On each landing skid of a drone, a 16 mm carbon tube passes level through a plastic joint, 36 mm long and 21 mm round, that carries the leg. One of these goes on the tube at each end of the joint, to keep the tube from sliding through if its glue lets go, with up to 180 N along the tube, and to show our red from a distance. The rubber feet at the tube's ends are 24 mm round, and nothing else may touch level ground. Outdoor use; 40,000 a year.

A plain ring does this: it is bonded to the tube against the joint's end face and blocks the tube from moving. I saw it from drawn 6063 tube, so there is no tooling, then tumble off the burrs and anodise it red. Common red dyes fade in sunlight, so the order must ask for a lightfast one in a sealed layer 20 µm thick; that lasts outdoors and won't chip as paint would.

The bore is 16.2 mm, which leaves 0.1 mm all round for glue. At 20 mm long the bond covers about 1,000 mm², so 180 N shears it with only 0.18 MPa. The outside is 19 mm. That gives a 1.4 mm wall to push against the joint, stays below the joint's own 21 mm, and hangs 2.5 mm clear of the ground between the rubber feet.

The part in CadQuery (millimetres):

```python
"""Skid collar."""

import cadquery as cq

GLUE = 0.2  # on the diameter of a bonded seat
SKID_D = 16
COLLAR_L, COLLAR_D = 20, 19

outside = COLLAR_D
bore = SKID_D + GLUE
length = COLLAR_L

result = cq.Workplane("XY").circle(outside / 2).circle(bore / 2).extrude(length)
```
